At the top of the drone's dome, four ribs meet in a hub. The electronics deck hangs below it and the satellite receiver sits above. One part should join all three.

Heights are from the top of the deck, a 5 mm clear plastic sheet. Cable glands leave a circle of 80 mm free on it round the axis. The hub's underside is at 42 mm and its top at 66 mm; its bore is 25.2 mm and it is 40 mm across. The receiver is a disc of 76 mm with an M8 stud, 14 mm long. It must sit clear above the hub and the rib ends, which reach no higher than the hub.

The deck and all that it carries weigh 1.5 kg; reckon with 75 N in a hard landing. The plastic must not crack at its fixings. We build ten a year.

All three neighbours share one axis, so the part is turned from 6061 bar in one piece.

A 25 mm spigot is bonded into the hub, with a 32 mm shoulder against the underside to set the height. The deck's weight pulls on this glue, but 75 N over 24 mm of bore is only 0.04 MPa. The spigot ends at 72 mm, which lifts the receiver 6 mm above the hub. Its M8 thread is 18 mm deep, so the 14 mm stud cannot bottom.

At the foot is a flange of 70 mm, 4 mm thick, which stays inside the free circle. Four M4 screws on a 52 mm circle hold the deck to it. The wide flange spreads their clamping over the plastic's upper side. Below, the screw heads bear on it directly, so they are tightened only lightly. The foot of the stem narrows from 36 to 32 mm, which still leaves room for nuts on the flange.

The model, in FreeCAD:

```python
"""Crown boss."""

import math
import FreeCAD as App
import Part
from FreeCAD import Vector

POST_D = 25
LEAD_IN = 0.5
FORK_H = 24
RUN_ON = 2.5
CROWN_Z = 1252
M4_HOLE = 4.5
DECK_T = 5
DECK_Z = 1193
BOSS_D, BOSS_TOP, BOSS_THREAD = 32, 1270, 18
BOSS_FLANGE, BOSS_FLANGE_T, BOSS_PCD = 70, 4, 52


def polar(radius, angle, z=0):
    return Vector(radius * math.cos(math.radians(angle)), radius * math.sin(math.radians(angle)), z)


def turned(outline):
    """A body of revolution about z from (diameter, z) points."""
    points = [Vector(d / 2, 0, z) for d, z in outline]
    face = Part.Face(Part.makePolygon(points + points[:1]))
    return face.revolve(Vector(0, 0, 0), Vector(0, 0, 1), 360)


def blind_thread(d, core, depth, drilled):
    """The room of a tapped blind hole that runs from z = 0 downward, with the drill's point."""
    point = core / 2 / math.tan(math.radians(70))
    return turned([(0, 0), (d, 0), (d, -depth), (core, -depth), (core, -drilled), (0, -drilled - point)])


BOSS_SHOULDER, BOSS_H = CROWN_Z - FORK_H / 2 - DECK_Z - DECK_T, BOSS_TOP - DECK_Z - DECK_T
BOSS_SCREWS = [polar(BOSS_PCD / 2, a) for a in range(45, 360, 90)]
BOSS_OUTLINE = [(BOSS_FLANGE, 0), (BOSS_FLANGE, BOSS_FLANGE_T), (BOSS_D + 4, BOSS_FLANGE_T), (BOSS_D, BOSS_FLANGE_T + 2), (BOSS_D, BOSS_SHOULDER), (POST_D, BOSS_SHOULDER), (POST_D, BOSS_H - LEAD_IN), (POST_D - 1, BOSS_H)]

boss = turned([(0, 0), *BOSS_OUTLINE, (0, BOSS_H)])
thread = blind_thread(8, 6.8, BOSS_THREAD, BOSS_THREAD + 2 * RUN_ON)  # M8 for the satellite receiver
boss = boss.cut(thread.translated(Vector(0, 0, BOSS_H)))
for p in BOSS_SCREWS:
    boss = boss.cut(Part.makeCylinder(M4_HOLE / 2, BOSS_FLANGE_T, p))

result = boss
Part.show(result)
```
